Inside a toy missile launcher a spring-driven part throws the missile and must never leave the barrel. On the barrel's axis, with the muzzle toward -y, the loaded missile's 4.4 mm shank ends at y -2, and the push should last 15 mm. Two ABS bulkheads with 4.2 mm bores guide the part: one ends at y 3, the other runs from y 32 to 33.4, and the barrel closes at y 50.4. The spring, 5.6 mm outside and 4.8 mm inside, bears on the second bulkhead; loaded, it is 12 mm long and pushes with 3 N. There are two launchers to a robot, so 200,000 a year are needed.

The part slides in ABS and is stopped hard at each shot, so I mould it in acetal, which is slippery and tough.

It is a 3.8 mm rod with a flange. The rod has 0.2 mm of play all round in the bores and fits inside the spring, which it keeps straight.

The flange does two jobs. The 12 mm spring starts at y 20, so that is the flange's rear face. It is 2 mm thick, and its front at y 18 meets the first bulkhead after exactly 15 mm. At 7.8 mm across it cannot pass the 4.2 mm bore, so rod and spring stay captive.

The rod ends at y 49.6. After the shot that end is at y 34.6, still 1.2 mm behind the second bulkhead, so both bores guide it over the whole stroke. When loaded it clears the barrel's end by 0.75 mm. Both ends are chamfered. The mould parts along the axis.

CAD program (FreeCAD, mm):

```python
"""Plunger. Keeps the spring captive in the barrel"""

import FreeCAD as App
import Part
from FreeCAD import Vector

Y = Vector(0, 1, 0)
MISSILE_TAIL = -2
PLUNGER_FLANGE = (18, 20)
PLUNGER_END = 49.6


def turned(profile, at=Vector(0, 0, 0), way=Y):
    """A closed profile of (radius, height), drawn in the XY plane, revolved about way."""
    points = [Vector(radius, height, 0) for radius, height in profile]
    section = Part.Face(Part.makePolygon(points + [points[0]]))
    return Part.makeSolid(section.revolve(at, way, 360).Shells[0])


front, rear = PLUNGER_FLANGE
plunger = turned([(0, MISSILE_TAIL), (1.6, MISSILE_TAIL + 0.05), (1.9, MISSILE_TAIL + 0.4), (1.9, front), (3.9, front + 0.05),
                  (3.9, rear), (1.9, rear + 0.05), (1.9, PLUNGER_END - 0.4), (1.5, PLUNGER_END), (0, PLUNGER_END + 0.05)], way=Y)

result = plunger
Part.show(result)
```
